We need 300 floors a year for the hydraulic side of a pallet truck's head. The floor lies between two rails, 154 mm apart inside, that begin 170 mm ahead of the fork heel and end 83 mm above the ground. Under it goes a swivel castor 73 mm high with 35 mm of trail, on the leg's centreline 105 mm ahead of the heel, with a 4 mm plate and four 9 mm holes on a 76 mm square; it pushes up with as much as 2.4 kN. On top stand a power pack, centred 145 mm ahead, with 5.5 mm holes at 127 x 68 mm, and a flow divider, centred 80 mm ahead and 15.5 mm toward the outside, with two 4.5 mm holes 108 mm apart across the leg. A lamp board limits the outer front corner to 195 mm ahead of the heel.

One plate carries the castor below and the hydraulics above, so all its holes are tapped and no nuts are needed. It is laser-cut from 10 mm S355, welded between the rails and tapped afterwards. The core holes for M5 and M4, 4.2 and 3.3 mm, are too small to laser-cut well in this thickness, so they are drilled before welding.

The castor's height puts the underside at 73 mm, and 10 mm of plate brings the top level with the rails. M8 screws 12 mm long pass the castor's 4 mm plate, hold on 8 mm of thread and end below the top face, so the power pack stands flat.

Bending is small. With the castor turned across the leg, its wheels push 35 mm off the centreline, and the nearer rail takes 2,400 N x 112 / 154 = 1,745 N. 1,745 N x 39 mm on the 2,170 mm³ left beside two castor holes and the M4 hole in line with them gives 31 MPa.

The plate is 154 x 150 mm and reaches 190 mm ahead of the heel, 20 mm past the rails, because the pack's front screws lie at 179 mm. That stays clear of the lamp board. The outer front corner is cut back to 188 mm.

CAD program (build123d, mm):

```python
"""Pump floor.

x = 0 is the truck's middle, 192.5 mm from the leg's centreline, and the outside lies toward -x.
y = 0 is the fork heel, and ahead is -y. z = 0 is the plate's underside, 73 mm above the ground.
"""

from build123d import *

FORK_W = 185
FORK_SPAN = 570
TRACK = FORK_SPAN - FORK_W
RAIL_T, PLATE_T, LEG_W = 8, 10, 170
LEG_IN = LEG_W - 2 * RAIL_T
FLOOR_FRONT, FLOOR_REAR = -190, -40
HEAD_CASTOR, HEAD_CASTOR_Y = (60, 14, (100, 100), (76, 76)), -105
TAB_L = 12
MANIFOLD_AT = (-TRACK / 2, -145)
MANIFOLD_PITCH = (127, 68)
DIVIDER = (40, 96, 46)
DIVIDER_AT = (-208, -80)
CUT = Mode.SUBTRACT


def grid(across, along, at=(0, 0)):
    return [(at[0] + i * across / 2, at[1] + j * along / 2) for i in (1, -1) for j in (1, -1)]


def tab_holes(size, at=(0, 0), turned=False):
    reach = size[1] / 2 + TAB_L / 2
    return [(at[0] + side * reach * turned, at[1] + side * reach * (not turned)) for side in (1, -1)]


def holes(points, d, mode=CUT):
    with Locations(*points):
        Circle(d / 2, mode=mode)


HEAD_CASTOR_HOLES = {side: grid(*HEAD_CASTOR[3], (side * TRACK / 2, HEAD_CASTOR_Y)) for side in (1, -1)}
MANIFOLD_HOLES, DIVIDER_HOLES = grid(*MANIFOLD_PITCH, MANIFOLD_AT), tab_holes(DIVIDER, DIVIDER_AT, True)
side = -1
threads = [(MANIFOLD_HOLES, 5), (DIVIDER_HOLES, 4)]

inner, outer = TRACK / 2 - LEG_IN / 2, TRACK / 2 + LEG_IN / 2
with BuildPart() as floor:
    with BuildSketch():
        Polygon(*[(side * x, y) for x, y in ((inner, FLOOR_FRONT), (outer - 20, FLOOR_FRONT), (outer, FLOOR_FRONT + 2), (outer, FLOOR_REAR), (inner, FLOOR_REAR))], align=None)
        for points, m in [(HEAD_CASTOR_HOLES[side], 8), *threads]:
            holes(points, m)
    extrude(amount=PLATE_T)

result = floor.part
```
